Where a robot's cable harness branches at the elbow, we need one piece that shields the branch, holds it, and carries the tool's electrical socket.

Datum: midway between two M6 threads, 40 mm apart on a horizontal line, in a vertical pad on the casing.
- Socket: M20 thread, facing straight out from the casing, 58 mm out, 24 below and 2 to the rear. Its nut and back shell take 27 mm behind the panel.
- Harness: runs front to rear and is tied 36 mm out and 4 up, to a tie mount with an M5 screw. The mount needs 16 mm between its seat and the harness's centre.

Plugging in pushes with about 100 N. Cables must enter from the front and leave to the rear and below. The cell is dusty and wet. 1,200 a year; fitting and removal should need only a hex key from outside.

A channel of 2 mm DC01 does all three jobs: a seat on the pad, a roof over the harness, and an outer wall hanging down with the socket. Its ends and underside stay open for the cables. It is laser-cut and bent twice; the deep U needs a gooseneck punch. Paint keeps the steel from rusting in the wet.

The roof holds the wall's face 58 mm from the pad. The wall is 84 mm wide, with a 20.2 mm hole for the socket. A push of 100 N acts about 46 mm below the roof. On 84 x 2 mm that bends the sheet to about 80 MPa, which it can bear.

A clinch nut in the roof takes the tie mount's screw, so nobody has to hold a nut inside.

The seat's screws lie behind the outer wall. Two 13 mm holes, one in line with each screw, let a key through. Once tied, the harness crosses both lines, its centre only 4 mm above them. So the cover is screwed on before the harness goes in. Taking it off with only a hex key is a need that the part as drawn misses. The tie mount is 9 mm high, so the harness is 2 x (16 - 9) = 14 mm thick and reaches 3 mm below the screws' lines. A 5 mm key needs it 6 mm higher, but it is tied 20 mm from each screw and the mount ends only 9 mm away, so it cannot be lifted that far: the tie must be cut first.

Each 13 mm hole must become a slot that runs 12 mm further down. A ball-ended key then slopes up to the screw from 15.5 mm below its line, over 50 mm: 17 degrees, where such keys allow about 25. Its centre passes 12 mm from the harness's, and 7 + 3 = 10 mm are needed.

The part in CadQuery (millimetres):

```python
"""Outlet cover: a channel over the harness's branch, with the tool socket in its outer wall.

x runs forward, y out from the casing and z up; the brief's datum lies at (150, 68, 128).
"""

import cadquery as cq

CLINCH_HOLE = {4: 5.4, 5: 6.4}  # for self-clinching nuts
CLEAR = {3: 3.4, 4: 4.5, 5: 5.5, 6: 6.6, 8: 9, 10: 11, 12: 13.5, 14: 15.5, 16: 18}
SHEET = 2

# The bent section: seat, roof and outer wall, with bends of radius SHEET inside
part = (
    cq.Workplane("YZ", origin=(106, 0, 0))
    .moveTo(68, 116)
    .lineTo(68, 146)
    .tangentArcPoint((72, 150), relative=False)
    .lineTo(122, 150)
    .tangentArcPoint((126, 146), relative=False)
    .lineTo(126, 84)
    .lineTo(126 - SHEET, 84)
    .lineTo(126 - SHEET, 146)
    .tangentArcPoint((122, 150 - SHEET), relative=False)
    .lineTo(72, 150 - SHEET)
    .tangentArcPoint((68 + SHEET, 146), relative=False)
    .lineTo(68 + SHEET, 116)
    .close()
    .extrude(84)
)

# Lower corners of the seat and of the outer wall
part = part.edges("|Y").edges(cq.selectors.BoxSelector((100, 67, 115), (200, 71, 117))).fillet(4)
part = part.edges("|Y").edges(cq.selectors.BoxSelector((100, 123, 83), (200, 127, 85))).fillet(8)

seat_holes = (
    cq.Workplane("XZ", origin=(150, 68, 128))
    .pushPoints([(-20, 0), (20, 0)])
    .circle(CLEAR[6] / 2)
    .extrude(-SHEET)
)
roof_hole = cq.Workplane("XY", origin=(150, 104, 150 - SHEET)).circle(CLINCH_HOLE[5] / 2).extrude(SHEET)

# The tool socket, and the windows over the seat's screws
wall = cq.Workplane("XZ", origin=(150, 126 - SHEET, 128))
socket = wall.center(-2, -24).circle(10.1).extrude(-SHEET)
windows = wall.pushPoints([(-20, 0), (20, 0)]).circle(13 / 2).extrude(-SHEET)

result = part.cut(seat_holes).cut(roof_hole).cut(socket).cut(windows)
```
